Three samarium-cobalt rings, each 25 x 19 x 3 mm, turn at 90,000 rpm in a pump's upper magnetic bearing. They repel one another along the axis and would burst without support. The keeper holds them and joins them to the rotor.

Zero is the floor of the aluminium rotor cup:
- Cup: 28.00 mm bore, with its rim at 6.8 mm, 31 mm outside.
- Magnets: 0 to 9 mm.
- Fixed magnets inside them: 18 mm diameter.
- Fixed adjuster: 21 mm diameter, from 10.1 to 12.6 mm, movable by 0.5 mm either way.
- Fixed spider: from 13.3 mm up. Its windows give access from the inlet.

The upper balance plane is also here, for M2 x 2.5 mm screws fitted through those windows. Trapped gas is not acceptable, since this is the high-vacuum end. Rotor temperature can reach 120 °C. The magnets may be chilled for fitting. Production is 1,500 a year.

Unsupported, a magnet ring would carry about 8,400 x 104² = 91 MPa of hoop tension at its mean radius, and samarium-cobalt breaks at roughly 35 MPa. The keeper therefore has to squeeze the rings from outside. Its bore is 24.93 mm, 0.07 mm under the magnets; it is heated to 300 °C and they are chilled.

Grade 5 titanium is strong, light and non-magnetic. Aluminium would expand more than the magnets and lose part of its squeeze at 120 °C. I turn it.

The magnets stop against a ledge at 9 mm. Above that the bore is 22.5 mm, 0.75 mm clear of the adjuster. Outside, I turn it to 28.04 mm. The magnets go in first and swell it by about 0.05 mm, so about 28.09 mm shrinks into the 28.00 mm cup. The fit needs that swelling: at 120 °C the cup outgrows the titanium by (23.5 - 9) x 10⁻⁶ x 100 x 28 = 0.04 mm. A 34.5 mm head starts 1 mm above the cup's rim, so the keeper lands on the cup's floor.

The head has twelve M2 threads, 3 mm deep, on a 30.5 mm circle, facing the inlet. Each screw locks at the end of its thread. The 1.6 mm core hole runs on through the head and lets the gas behind the screw escape.

The model, in FreeCAD:

```python
"""Magnet keeper. A balance screw locks on the end of its thread; the core hole runs on through and vents it.

Constants ending in _Z and _TOP are heights above the underside of the pump's base.
The part itself is built with z = 0 on the cup's floor and the inlet upward.
"""

import FreeCAD as App
import Part
from FreeCAD import Vector

EDGE = 0.2  # broken edges
KEEPER_SHRINK = 0.04
RING_SHRINK = 0.07
M2_D, M2_CORE = 2, 1.6
BALANCE_HOLES = 12
KEEPER_CIRCLE = 30.5
KEEPER_DEPTH = 3
MAGNETS = 3
MAGNET_T = 3
OUTER_MAGNET_D = 25
POST_HEAD_TOP = 133
MAGNET_SPRING_H = 2.5  # height of the spring under the fixed magnets
FIXED_MAGNET_Z = POST_HEAD_TOP + MAGNET_SPRING_H
MAGNET_Z = FIXED_MAGNET_Z + 0.2  # the cup's floor; the magnets sit 0.2 above the fixed ones, to preload the rotor's lower bearing with 20 N
KEEPER_D, KEEPER_BORE, KEEPER_HEAD_D, KEEPER_HEAD_Z, KEEPER_TOP = 28, 22.5, 34.5, 143.5, 148


def stepped(origin, *steps, bore=False):
    """Turned contour as (diameter, z above origin), from steps of (diameter, top)."""
    way, points, low = -1 if bore else 1, [], 0
    for i, (d, top) in enumerate(steps):
        c, high = EDGE, top - origin
        proud = [not 0 <= j < len(steps) or way * (d - steps[j][0]) > 2 * c for j in (i - 1, i + 1)]
        points += [(d - 2 * way * c, low), (d, low + c)] if proud[0] else [(d, low)]
        points += [(d, high - c), (d - 2 * way * c, high)] if proud[1] else [(d, high)]
        low = high
    return points


def section(outside, inside):
    """Half section between two contours, to revolve."""
    points = [Vector(d / 2, 0, z) for d, z in outside + inside[::-1]]
    return Part.Face(Part.makePolygon(points + points[:1]))


KEEPER = (stepped(MAGNET_Z, (KEEPER_D + KEEPER_SHRINK, KEEPER_HEAD_Z), (KEEPER_HEAD_D, KEEPER_TOP)),
          stepped(MAGNET_Z, (OUTER_MAGNET_D - RING_SHRINK, MAGNET_Z + MAGNETS * MAGNET_T), (KEEPER_BORE, KEEPER_TOP), bore=True))

keeper = section(*KEEPER).revolve(Vector(0, 0, 0), Vector(0, 0, 1), 360)

height = KEEPER_TOP - MAGNET_Z
core = Part.makeCylinder(M2_CORE / 2, height, Vector(KEEPER_CIRCLE / 2, 0, 0))
thread = Part.makeCylinder(M2_D / 2, KEEPER_DEPTH, Vector(KEEPER_CIRCLE / 2, 0, height - KEEPER_DEPTH))
hole = core.fuse(thread)
holes = [hole.rotated(Vector(0, 0, 0), Vector(0, 0, 1), i * 360 / BALANCE_HOLES) for i in range(BALANCE_HOLES)]

result = keeper.cut(holes).removeSplitter()
Part.show(result)
```
